One washer serves both ends of a motor shaft, where an M4 cap screw with a 7 mm head holds a sleeve-like piece on its seat with about 1.9 kN. At the front the piece has an 11 mm bore and a 21 mm face, and from 2.5 mm ahead of that face a ring of screw heads turns the other way, leaving a free circle of 15.5 mm; at the rear the bore is 10 mm, and a cover stands 7 mm from the face. The shaft ends 0.5 mm below each face, the front end runs in grease, and 6,000 washers are needed a year.

The washer has to bridge an 11 mm bore yet stay inside a 15.5 mm circle. At 14 mm outside it bears on a ring 1.5 mm wide, less its chamfer, and clears the opposing screw heads by 0.75 mm all round.

It is 2 mm thick, so it ends 0.5 mm before those heads begin. At the rear, washer and 4 mm screw head together take 6 of the 7 mm. The same piece therefore suits both ends, and the shop keeps one part.

A 4.5 mm hole clears the screw. Free-cutting steel is turned and parted from bar in one run, then tumbled and blackened. Both faces carry the same 0.3 mm chamfers, so it can't be fitted the wrong way round.

The model, in CadQuery:

```python
"""End washer."""

import cadquery as cq

CLEAR = {3: 3.4, 4: 4.5, 5: 5.5, 6: 6.6}
END_WASHER_D = 14
END_WASHER_T = 2


def plain_ring(bore, outside, width, edge=0.3):
    return (
        cq.Workplane("XY")
        .circle(outside / 2)
        .circle(bore / 2)
        .extrude(width)
        .edges("%CIRCLE")
        .chamfer(edge)
    )


result = plain_ring(CLEAR[4], END_WASHER_D, END_WASHER_T)
```
